To take a hot block off our shaker, the user pushes a lever forwards with one finger. Please design that lever, for 2,000 instruments a year.

It turns on a fixed cross pin, 3 mm in diameter, between two ears 20.8 mm apart. All sizes are from this pin's axis. In front of it stands the upright tab of a steel slide: 18 mm wide, 1.5 mm thick, its rear face 3.75 mm ahead of the pin and its top 8 mm above. The lever must push the tab 1.5 mm forwards. Springs resist with 32 N, rising to 41 N, and afterwards return the slide.

The finger presses about 21 mm above the pin and should need less than 20 N. A careless thumb gives 100 N against the slide's stop. The slide reaches 115 °C and mustn't be touched.

The lever works in a notch of the block, over 30 mm wide, whose front face is 15 mm ahead of the pin. The platform shakes at 15 g, so the lever mustn't flap.

Finger force and heat shape this part. A jaw 6 mm above the pin and a finger 21 mm above it give a lever of 3.5 to 1, so the springs ask for 41 / 3.5 = 12 N at most, before friction. The finger also stays 15 mm above the hot contact. A swing of 15° moves the jaw by 1.5 mm, as the slide needs.

I mould it in PBT-GF30, which stands the heat and insulates. It is 20 mm wide, with 0.4 mm of play at each ear. The upright is 3.3 mm thick on average, and a thumb's 100 N bends it with 100 × 15 / 36.3 = 41 MPa.

A rounded jaw pushes the tab from behind. A hook reaches over to its front and leaves 0.25 mm of play, so the lever can't fall back and hardly flaps.

One weak spot remains: at the stop the jaw has swung down to 5.34 mm above the pin, so the thumb puts 100 × 21 / 5.34 = 393 N on its 2 mm radius. That averages 22 N per mm of tab, but the draft leaves the jaw 0.1 mm fuller at mid-length than at the tab's edges, so the middle takes most of it and will dent. The jaw's front must therefore lose its draft and gain a flat, 1 mm high, that lies square against the tab at the stop. The thumb then presses with 393 / (18 × 1) = 22 MPa, which PBT-GF30 bears even at 115 °C.

The model, in OpenSCAD:

```openscad
// Release button. An upright lever; its fork takes the slide's tab.
// The cross pin's axis lies at y = 66, z = 128; the front is towards -y.

$fn = 96;

LATCH_T = 1.5;
TAB_Y = 61.5;
TAB_Z = 136;
BUTTON_W = 20;
BUTTON_T = 3.4;
BUTTON_Z = 153;
JAW_R = 2;
JAW_Z = 134;
JAW = [TAB_Y + LATCH_T / 2 + JAW_R, JAW_Z];
PIVOT = [66, 128];
PIVOT_PIN = [3, 26];

y = PIVOT[0];
knee = [TAB_Y - 3, TAB_Z + 4];
hook = [TAB_Y - LATCH_T / 2 - 1.45, JAW_Z];

// A core pin, d across at its tip, which is at the bottom.
module peg(d, length, draft = 1) {
    cylinder(h = length, r1 = d / 2, r2 = d / 2 + length * tan(draft));
}

module button_bore() {
    translate([PIVOT[0], PIVOT[1], -BUTTON_W / 2 - 1])
        peg(PIVOT_PIN[0] + 0.15, BUTTON_W + 2, 0.55);
}

// A round-ended bar from a to b, width across at mid-length of the
// button and drafted towards both sides.
module bar(a, b, width, taper = 0.6) {
    hull()
        for (p = [a, b], side = [0, 1])
            translate(p)
                mirror([0, 0, side])
                    cylinder(h = BUTTON_W / 2, r1 = width / 2,
                             r2 = width / 2 - BUTTON_W / 2 * tan(taper));
}

// Drawn as a side view: y across, z up, extruded along x.
rotate([90, 0, 90])
    difference() {
        union() {
            bar(PIVOT, [y, BUTTON_Z - BUTTON_T / 2], BUTTON_T);
            bar([y, knee[1]], knee, 2.8);
            bar(knee, hook, 2.4);
            bar(PIVOT, PIVOT, 2 * 3.5);
            bar(JAW, JAW, 2 * JAW_R);
        }
        button_bore();
    }
```
